For a small O-ring drive we need the pulley on the motor's shaft, 1,000 a year. Measure everything forward from the motor's front face.

The shaft is 1.49 mm in diameter and reaches 8.5 mm. It has a flat 0.65 mm from its axis, 2 mm long and centred at 2.4 mm. The motor's pilot ends at 1 mm. The O-ring has a 1 mm cord and runs in a plane at 4.15 mm; on the driven pulley its centre is at a radius of 5.3 mm, and the drive should reduce by about two. The pulley is fixed to the shaft on the bench, and must then pass through a 6 mm bore in the frame. The motor stalls at 6.5 mNm and turns at 6,000 rpm; each belt strand pulls about 1.1 N. The O-ring runs dry.

The 6 mm bore caps the diameter, and the ratio asks for a cord radius near 2.6 mm. A 5.6 mm rim with a groove 0.7 mm deep gives exactly that, and passes the bore with 0.2 mm all round.

The shaft's flat lies behind the belt, so I extend the pulley backward as a 5.3 mm hub with an M1.6 set screw. The 2 mm screw ends flush with the hub when it bears on the flat, so nothing sticks out to catch in the frame's bore. The hub stops 0.1 mm short of the motor's pilot. In all, the pulley is 5.8 mm long.

The bore is drilled to 1.5 mm, not reamed; the set screw takes up the 0.01 mm of play. Bore and groove are turned in one chucking. Stainless 303 cuts well and needs no plating that a dry belt could rub off.

The model, in FreeCAD:

```python
"""Drive pulley.

Z runs forward along the shaft; z = 0 lies 2.5 mm in front of the motor's front face. BELT_Y counts backward from there.
"""

from math import radians, tan
import FreeCAD as App
import Part
from FreeCAD import Vector

M16, M2, M3 = 1.6, 2, 3
TAP_DRILL = {M16: 1.25, M2: 1.6, M3: 2.5}
BELT_Y = -1.65
GROOVE_R = 0.55
GROOVE_DEPTH = 0.7
PULLEY_WIDTH = 1.7
SMALL_D, SMALL_FRONT, SMALL_BACK, SMALL_CHAMFER, SMALL_BORE, SMALL_MOUTH = 5.6, 4.4, -1.4, 0.4, 1.5, 2.1  # the bore is drilled, not reamed: the set screw takes up its play
SMALL_HUB_D = 5.3
SET_SCREW_Z = -0.1
SET_THREAD = 3
SET_DRILL = 3.55


def half_section(points):
    """Half of a round piece's section, from (radius, height) corners."""
    corners = [Vector(r, 0, z) for r, z in points]
    return Part.Face(Part.makePolygon(corners + corners[:1]))


def tapped_hole(d, thread, drill):
    """A tapped hole that goes down from z = 0, with the drill's point under it."""
    core = TAP_DRILL[d] / 2
    section = half_section([(0, 0), (d / 2, 0), (d / 2, -thread), (core, -thread), (core, -drill), (0, -drill - core * tan(radians(20)))])
    return section.revolve(Vector(0, 0, 0), Vector(0, 0, 1), 360)


def groove_section(rim_d):
    """The O-ring's groove in a rim, round at the floor."""
    centre = rim_d / 2 - GROOVE_DEPTH + GROOVE_R
    outside = centre + 2 * GROOVE_R
    low, high = -BELT_Y - GROOVE_R, -BELT_Y + GROOVE_R
    floor = Part.Arc(Vector(centre, 0, high), Vector(centre - GROOVE_R, 0, -BELT_Y), Vector(centre, 0, low)).toShape()
    sides = Part.makePolygon([Vector(centre, 0, low), Vector(outside, 0, low), Vector(outside, 0, high), Vector(centre, 0, high)])
    return Part.Face(Part.Wire([floor] + sides.Edges))


rim, bore, flange = SMALL_D / 2, SMALL_BORE / 2, -BELT_Y - PULLEY_WIDTH / 2
body = half_section([(bore, SMALL_BACK), (SMALL_HUB_D / 2, SMALL_BACK), (SMALL_HUB_D / 2, flange), (rim, flange), (rim, SMALL_FRONT - SMALL_CHAMFER),
                     (rim - SMALL_CHAMFER, SMALL_FRONT), (SMALL_MOUTH / 2, SMALL_FRONT), (bore, SMALL_FRONT - SMALL_MOUTH / 2 + bore)])
groove, set_hole = groove_section(SMALL_D), tapped_hole(M16, SET_THREAD, SET_DRILL)
set_hole.Placement = App.Placement(Vector(SMALL_HUB_D / 2, 0, SET_SCREW_Z), App.Rotation(Vector(0, 1, 0), 90))

pulley = body.revolve(Vector(0, 0, 0), Vector(0, 0, 1), 360)
pulley = pulley.cut(groove.revolve(Vector(0, 0, 0), Vector(0, 0, 1), 360))
pulley = pulley.cut(set_hole)

result = pulley
Part.show(result)
```
